Design the rear end wall of a firefighting robot's welded aluminium hull, 120 a year. Measured from the centreline and the floor's upper face, the side walls' inner faces stand at ±227 mm, the floor bends up into them with a 4 mm inner radius, and the underside of the top sheet lies at 94.9 mm. A hose coupling up to 120 mm across enters on the centreline at 85 mm height, above a cable duct whose top is at 20 mm. The wall closes two sealed bays, which begin 100 mm to each side of the centreline. It also steadies the leg pivot plates, each of which brings a moment of up to about 100 N m. An outer frame is screwed on at (±143, 12) and (±195, 86), and guard panels at (±92, 34) and (±92, 84), all with M4. Expect spray and soot.

Everything here lies in one plane, so the wall is a flat blank of 3 mm 5052, laser-cut and welded in, then powder coated with the hull.

The blank is 454 mm wide and 95 mm high and stands inside the side walls and on the floor. Its lower corners have a 4.5 mm radius, just over the 4 mm bend, so it seats without filing.

The coupling needs a recess that is open at the top. I make it 132 mm wide, which leaves 6 mm on each side of a 120 mm coupling. It goes down to 20 mm, level with the duct's top, and leaves 5 mm under the coupling. The recess has 30 mm corner radii, which keep metal in the corners and still clear the round coupling.

Eight 5.4 mm holes take self-clinching M4 nuts for frame and panels. A 3 mm sheet is too thin for a durable tapped M4 thread that is undone in service. The four nuts for the frame lie in the walls of the sealed bays and are open right through, so with dry screws they would let spray in along the thread. I therefore have the frame's screws set in medium-strength thread-locking sealant, which fills the thread and still lets a hand key undo them. Each time they are undone, the threads are cleaned and the screws set in fresh sealant. The panels' nuts lie outside the bays.

The model, in OpenSCAD:

```openscad
// Hull rear. x points aft, y across from the centreline, z up from the ground;
// the floor's upper face, the brief's datum, lies at z = 135.04.

$fn = 96;

T3 = 3.04;
CLINCH_4 = 5.4;  // shank of a self-clinching nut
SIDES = [-1, 1];
HULL_X = 297;
HULL_Y = 230;
FLOOR_Z = 132;
HULL_TOP = 233;
BEND_R = 4;
INNER_Y = HULL_Y - T3;
INNER_FLOOR = FLOOR_Z + T3;
INNER_TOP = HULL_TOP - T3;
NOTCH_Y = 66;  // recess for the inlet and the hose's coupling
NOTCH_Z = 155;
NOTCH_R = 30;
PANEL_SCREWS = [for (s = SIDES, z = [169, 219]) [s * 92, z]];
END_SCREWS = [for (s = SIDES, p = [[143, 147], [195, 221]]) [s * p[0], p[1]]];
eps = 0.01;

// A rectangle about the centreline with its two lower corners rounded.
module round_bottomed(half_width, bottom, top, r) {
    hull() {
        for (s = SIDES)
            translate([s * (half_width - r), bottom + r])
                circle(r);
        translate([-half_width, top - 1])
            square([2 * half_width, 1]);
    }
}

module holes(d, places) {
    for (p = places)
        translate(p)
            circle(d = d);
}

module rear() {
    translate([HULL_X - T3, 0, 0])
        rotate([90, 0, 90])
            linear_extrude(T3)
                difference() {
                    round_bottomed(INNER_Y, INNER_FLOOR, INNER_TOP, BEND_R + 0.5);
                    round_bottomed(NOTCH_Y, NOTCH_Z, INNER_TOP + eps, NOTCH_R);
                    holes(CLINCH_4, END_SCREWS);  // they open into the sealed bays, so their screws are set in thread-locking sealant
                    holes(CLINCH_4, PANEL_SCREWS);
                }
}

rear();
```
